A robot thumb's middle link needs a gripping skin that moulds itself to an object when warmed to 50 °C, holds on once cooled to a room at 18 to 25 °C, and lets go when warmed again. Fifty are needed a year.

Take z 0 at the link's gripping face, with y across the link. The link's flanks are flat, at y ±8. A heater 21 mm across already lies on the face, over foam. Its outer surface is at z 0.76, with a 5 mm wide flat and corners of about 6.3 mm radius that it follows for 66° on each side. The skin must cover it and be held at its edges by the link itself. One flank should grip too, down to about z -11. On the other, the grip need only reach round the corner.

The skin has to be soft at 50 °C and stiff at 25 °C, so I choose a shape memory urethane acrylate, rubbery from 50 °C and glassy under 29 °C. It is printed already curved to the link, because a flat sheet is too stiff to bend cold, and one bent warm would pull at its bond at each warming, when it seeks its printed shape.

The sheet is 0.6 mm thick, thin enough to warm through, and 21 mm long. It wraps both corners by 90°, then runs 6 mm straight down the gripping flank and 1 mm down the other. At 21 mm it is just as long as the heater; at 20 mm it would be 1 mm shorter, and leave a sliver of it bare. The skin is bonded on with its middle at the heater's middle: 0.5 mm nearer the thumb's tip, it would leave 0.5 mm bare at the other end. Beyond the heater there would be a gap to the metal. Hems about 1.3 mm thick fill it, and are bonded to the flanks.

Hexagonal pillars 2 mm across and 0.9 mm tall stand at 2.5 mm pitch, so that each can settle on the object by itself. They cover the face and the gripping flank, and stop partway round the other corner. The skin is printed with the pillars up, and their tips are polished for close contact.

The model, in FreeCAD:

```python
"""Thumb link skin. Here x 0 is the heater's middle and z 0 the foam's outer face, 0.53 above the link's gripping face; the gripping flank is at -y."""

import math
import FreeCAD as App
import Part
from FreeCAD import Vector

LINK_W = 16
LINK_R = 5.5
FOIL = 0.2
GLUE = 0.03
BACKING = 0.5
RING_D = 21
FLAT_W, SKIN_WRAP = 5, 90  # the flat of a digit, and how far the skin is bent round each corner
SHEET, PILLAR_AF, PILLAR_H, PILLAR_PITCH = 0.6, 2, 0.9, 2.5
HEM_RISE = 0.9
SKIN_W = 18.6
X = Vector(1, 0, 0)


def polar(r, angle, centre=(0, 0)):
    return (centre[0] + r * math.cos(math.radians(angle)), centre[1] + r * math.sin(math.radians(angle)))


def block(x0, x1, y0, y1, z0, z1):
    return Part.makeBox(abs(x1 - x0), abs(y1 - y0), abs(z1 - z0), Vector(min(x0, x1), min(y0, y1), min(z0, z1)))


def touching(x, s, r, lift, wrap):
    """The placement that touches a digit of corner radius r, lift above its face and s round from its middle."""
    run = max(abs(s) - FLAT_W / 2, 0)
    turn = min(run / (r + lift), math.radians(wrap))
    straight, side = run - turn * (r + lift), math.copysign(1, s)
    y = min(abs(s), FLAT_W / 2) + (r + lift) * math.sin(turn) + straight * math.cos(turn)
    z = (r + lift) * math.cos(turn) - r - straight * math.sin(turn)
    return App.Placement(Vector(x, side * y, z), App.Rotation(X, -side * math.degrees(turn)))


def band(r, low, high, reach, wrap):
    """Section of a layer round a digit, from low to high above its face; reach: how far it goes on straight at either side."""
    def at(side, lift, turn):
        return Vector(0, *polar(r + lift, 90 - side * turn, (side * FLAT_W / 2, -r)))

    def beyond(side, lift):
        straight = reach[0] if side < 0 else reach[1]
        return at(side, lift, wrap) + Vector(0, *polar(straight, 90 - side * (90 + wrap)))

    def line(start, end):
        return Part.LineSegment(start, end).toShape()

    def outline(lift):
        return [
            line(beyond(-1, lift), at(-1, lift, wrap)),
            Part.Arc(at(-1, lift, wrap), at(-1, lift, wrap / 2), at(-1, lift, 0)).toShape(),
            line(at(-1, lift, 0), at(1, lift, 0)),
            Part.Arc(at(1, lift, 0), at(1, lift, wrap / 2), at(1, lift, wrap)).toShape(),
            line(at(1, lift, wrap), beyond(1, lift)),
        ]

    edges = outline(low)
    edges.append(line(beyond(1, low), beyond(1, high)))
    edges.extend(reversed(outline(high)))
    edges.append(line(beyond(-1, high), beyond(-1, low)))
    return Part.Face(Part.Wire(edges))


PAD_LIFT = GLUE + BACKING
PAD_R = LINK_R + PAD_LIFT


def lattice(x0, x1, y0, y1):
    """Places of the pillars: a hexagonal grid about the origin."""
    rise = PILLAR_PITCH * math.sqrt(3) / 2
    spots = [((i + j % 2 / 2) * PILLAR_PITCH, j * rise) for j in range(-60, 61) for i in range(-60, 61)]
    return [(x, y) for x, y in spots if x0 <= x <= x1 and y0 <= y <= y1]


def pillars(placements):
    corner_r = PILLAR_AF / 2 / math.cos(math.radians(30))
    corners = [Vector(*polar(corner_r, 30 + 60 * i), -SHEET / 2) for i in range(6)]
    hexagon = Part.Face(Part.makePolygon(corners + corners[:1]))
    pillar = hexagon.extrude(Vector(0, 0, PILLAR_H + SHEET / 2))
    return [pillar.transformed(placement.toMatrix()) for placement in placements]


SKIN_LOW, SKIN_HIGH = 2 * GLUE + FOIL, 2 * GLUE + FOIL + SHEET
reach = (6, 1)
rows = (-18, 9)

half = RING_D / 2  # the sheet is as long as the heater
section = band(PAD_R, SKIN_LOW, SKIN_HIGH, reach, SKIN_WRAP)
skin = section.translated(Vector(-half, 0, 0)).extrude(X * RING_D)
hems = [block(-half, half, s * (LINK_W / 2 + GLUE), s * SKIN_W / 2, HEM_RISE - PAD_R, -PAD_R - hem) for s, hem in zip((-1, 1), reach)]  # hems, bonded to the link
skin = skin.multiFuse(hems).removeSplitter()
skin = skin.multiFuse(pillars(touching(x, s, PAD_R, SKIN_HIGH, SKIN_WRAP) for x, s in lattice(1.1 - half, half - 1.1, *rows)))

result = skin.removeSplitter()
Part.show(result)
```
